Six M10 bolt heads and a grease plug lie in a round recess at the upper end of a robot's lower arm, and a cover must hide them and keep chips out, yet come off quickly for service. From the recess's axis, the cover finds a 100 mm bore with a flat ledge from 88 mm outward, and a 16 mm boss in the middle, level with the ledge and threaded M6; the bolt heads end 5 mm below that level. It sees knocks and coolant mist but no working load, and 2,000 are needed a year.

A flat disc is enough, because ledge and boss lie at one level and the bolt heads stay 5 mm below it. It is laser cut from 2 mm DC01, tumbled and powder coated.

The disc is 98 mm across, which leaves 1 mm all round in the 100 mm recess and still covers 5 mm of the ledge. One 6.6 mm hole in the centre takes an M6 screw, the only one to undo for service. The free span between boss and ledge is only (88 − 16) / 2 = 36 mm, which 2 mm steel bridges without ribs.

CAD program (CadQuery, mm):

```python
"""J3 cap."""

import cadquery as cq

CLEAR = {6: 6.6}
CAP_T = 2

result = cq.Workplane("XY").circle(98 / 2).circle(CLEAR[6] / 2).extrude(CAP_T)
```
